- One of two uprights that carry the shelves of a small storage rack on a bench module. 60 are needed a year.
- Datum: the deck's top face, under the post's axis. The deck is 3 mm thick with a 9 mm hole on that axis, reached from below.
- A 30 x 30 cross beam butts against the inner side, its axis 328 mm up. It has an M8 thread in its end, 24 mm deep. Nothing may stand out from the post's outer side there.
- Three shelf bars, 6 mm thick with 5.5 mm holes, bear on the rear face 144, 210 and 276 mm up. Their heights must be adjustable at assembly.
- An angle bracket for M5 braces the rear face, its hole 17 mm up.
- Load: 120 N up or down, 30 mm in front of the post's axis, at any shelf.
- Free height above the deck: 440 mm. Dry classroom.

Shelves that must be set in height call for a slot, not for drilled holes. I take 30 x 30 profile in 6063 with 8 mm slots, sawn to 343 mm. Hammer nuts in the rear slot hold the three bars and the bracket wherever they are needed. The load is only 120 x 30 = 3.6 N m, so the slots and the joints decide the size, not the bending.

The profile's 6.8 mm core is already the tapping size for M8. I thread it 24 mm deep at the foot for a screw from below the deck.

For the beam I drill 9 mm across the post, 15 mm below its top. A 14 mm counterbore, 9 mm deep, takes the head down to the slot's floor, so nothing stands out. An M8 x 40 then reaches 19 mm into the beam. Anodising finishes the post.

CAD program (FreeCAD, mm):

```python
"""Post."""

import FreeCAD as App
import Part
from FreeCAD import Vector

WEST = Vector(-1, 0, 0)
UP = Vector(0, 0, 1)
TAP_DRILL = {3: 2.5, 4: 3.3, 5: 4.2, 8: 6.8}
CLEARANCE = {3: 3.4, 4: 4.5, 5: 5.5, 6: 6.6, 8: 9.0}
PROFILE, PROFILE_R, CORE_D = 30, 2, TAP_DRILL[8]
SLOT_OPEN, SLOT_LIP, SLOT_W, SLOT_FLANK, SLOT_DEPTH, SLOT_FLOOR = 8.2, 2.1, 16.5, 2.6, 9, 8
POST_L = 343
BEAM_BORE_D = 14
CORE_TAP = 24


def mirrored(half):
    """A closed outline from its right half."""
    return half + [(-x, y) for x, y in reversed(half)]


def t_slot(face):
    """The outline of an 8 mm slot that opens toward +y in a face that far from the middle."""
    under = face - SLOT_LIP
    return mirrored([(SLOT_FLOOR / 2, face - SLOT_DEPTH), (SLOT_W / 2, under - SLOT_FLANK), (SLOT_W / 2, under), (SLOT_OPEN / 2, under), (SLOT_OPEN / 2, face)])


def profile_bar(length):
    bar = Part.makeBox(PROFILE, PROFILE, length, Vector(-PROFILE / 2, -PROFILE / 2, 0))
    corners = [e for e in bar.Edges if abs(e.BoundBox.ZLength - length) < 0.01]
    bar = bar.makeFillet(PROFILE_R, corners)
    points = [Vector(x, y, 0) for x, y in t_slot(PROFILE / 2)]
    slot = Part.Face(Part.makePolygon(points + points[:1])).extrude(UP * length)
    for i in range(4):
        bar = bar.cut(slot.rotated(Vector(0, 0, 0), UP, 90 * i))
    return bar.cut(Part.makeCylinder(CORE_D / 2, length))


POST_BOLT_Z = POST_L - PROFILE / 2
bolt_at = Vector(PROFILE / 2, 0, POST_BOLT_Z)

post = profile_bar(POST_L)
post = post.cut(Part.makeCylinder(8 / 2, CORE_TAP))
post = post.cut(Part.makeCylinder(CLEARANCE[8] / 2, PROFILE, bolt_at, WEST))
post = post.cut(Part.makeCylinder(BEAM_BORE_D / 2, SLOT_DEPTH, bolt_at, WEST))

result = post.removeSplitter()
Part.show(result)
```
